- Covers the rear of a quadcopter's arm and hides the motor's wires.
- Datum: the motor's axis, on the arm's rear face; distances run inboard along the arm.
- Arm: a flat bar 10 mm wide and 6 mm thick, with 2.2 mm holes at 28 and 60 mm on its middle line.
- A front cover on the bar's other side has M2 threads behind the same holes, starting at the bar's front face and 4 mm deep.
- Motor: 17 mm in radius; its three wires, 2.3 mm thick each, leave toward the fuselage and must run the whole way under cover.
- The fuselage's own stub begins at 87.2 mm.
- Propeller blades sweep about 23 mm behind the arm.
- Air at 150 km/h and vibration; no other load.
- 600 a year.

Three wires and two screws have to share a strip little wider than the 10 mm arm. I put the screws in a 3.8 mm spine along the middle and the wires in a groove on each side, 2.5 mm wide and 5 mm deep. Two wires lie one behind the other in one groove (4.6 mm), the third in the other, and no screw can chafe them.

The outer walls are then 0.85 mm thick at a width of 10.5 mm, which is enough for a cover that carries only air load. Behind the grooves the section tapers to a 3.2 mm radius. It is 13 mm deep, so about 10 mm remains to the blades.

The piece runs from 18 to 87 mm, but its spine only from 20.5 mm, which leaves 3.5 mm beside the motor for the wires to turn in. If the outer walls and the back ended with the spine, the wires would lie bare over those 3.5 mm, though they must be covered the whole way. As they reach on to 18 mm, only the 1 mm that the turning motor needs stays open. The screw heads sit in 4.2 mm wells, 10 mm behind the arm, so that M2 x 20 screws fill the front cover's threads. PA12 powder printing makes these thin walls without a mould.

The model, in build123d:

```python
"""Trailing fairing.

The origin is on the motor's axis at the arm's front face, 6 mm ahead of the brief's datum.
x runs aft and y outward along the arm, so distances inboard are negative.
"""

from functools import cache
from build123d import *

AFT = Vector(1, 0, 0)
FAR = Vector(0, 1, 0)
NEAR = -FAR
BOTH = (1, -1)
CLEAR = {1.6: 1.8, 2: 2.2, 2.5: 2.7, 3: 3.4}
FRAME_T = 6
ARM_ROOT = -87
TRAILING_TIP, SPINE_TIP = -18, -20.5  # the spine stops short, so that the wires can turn in under cover
TRAILING_L, TRAILING_T, TRAILING_R = 13, 10.5, 3.2
CHANNEL_W, CHANNEL_H, SPINE_W = 8.8, 5, 3.8  # a groove for the phase wires on each side of a spine that holds the screws
ARM_SCREWS, ARM_SCREW_SEAT = (-60, -28), 16  # well out from the root, where the arm bends most


def beside(y):
    """The plane across the arm at y, facing inboard; sketches on it are in (x, z)."""
    return Plane.XZ.offset(-y)


def facing(at, way):
    return Location(Plane(origin=at, z_dir=way))


def boss(at, way, d, length, mode=Mode.ADD):
    with Locations(facing(at, way)):
        Cylinder(d / 2, length, align=(Align.CENTER, Align.CENTER, Align.MIN), mode=mode)


def bore(at, way, d, depth):
    boss(at, way, d, depth, Mode.SUBTRACT)


def trailing_section(s, wall=0.0):
    half, knee, r = TRAILING_T / 2 - wall, FRAME_T + TRAILING_L - TRAILING_R, TRAILING_R - wall
    with BuildSketch(beside(s)) as section:
        with BuildLine():
            Polyline((knee, r), (FRAME_T + CHANNEL_H, half), (FRAME_T, half), (FRAME_T, -half), (FRAME_T + CHANNEL_H, -half), (knee, -r))
            ThreePointArc((knee, r), (knee + r, 0), (knee, -r))
        make_face()
    return section.sketch


def channel_form(start, end, spine=0.0):
    """The way of the three phase wires behind an arm; a spine parts it into two grooves."""
    width = (CHANNEL_W - spine) / 2 if spine else CHANNEL_W
    with BuildPart() as form:
        with BuildSketch(beside(end)):
            with Locations(*{(FRAME_T, side * (CHANNEL_W - width) / 2) for side in BOTH}):
                RectangleRounded(2 * CHANNEL_H, width, 0.9)
        extrude(amount=end - start)
    return form.part


@cache
def make_trailing_fairing():
    with BuildPart() as fairing:
        extrude(trailing_section(TRAILING_TIP), amount=TRAILING_TIP - ARM_ROOT, dir=NEAR)
        add(channel_form(ARM_ROOT - 1, SPINE_TIP, SPINE_W), mode=Mode.SUBTRACT)
        add(channel_form(SPINE_TIP, TRAILING_TIP + 1), mode=Mode.SUBTRACT)
        for s in ARM_SCREWS:
            bore((FRAME_T, s, 0), AFT, CLEAR[2], TRAILING_L)
            bore((ARM_SCREW_SEAT, s, 0), AFT, 4.2, TRAILING_L)
    return fairing.part


result = make_trailing_fairing()
```
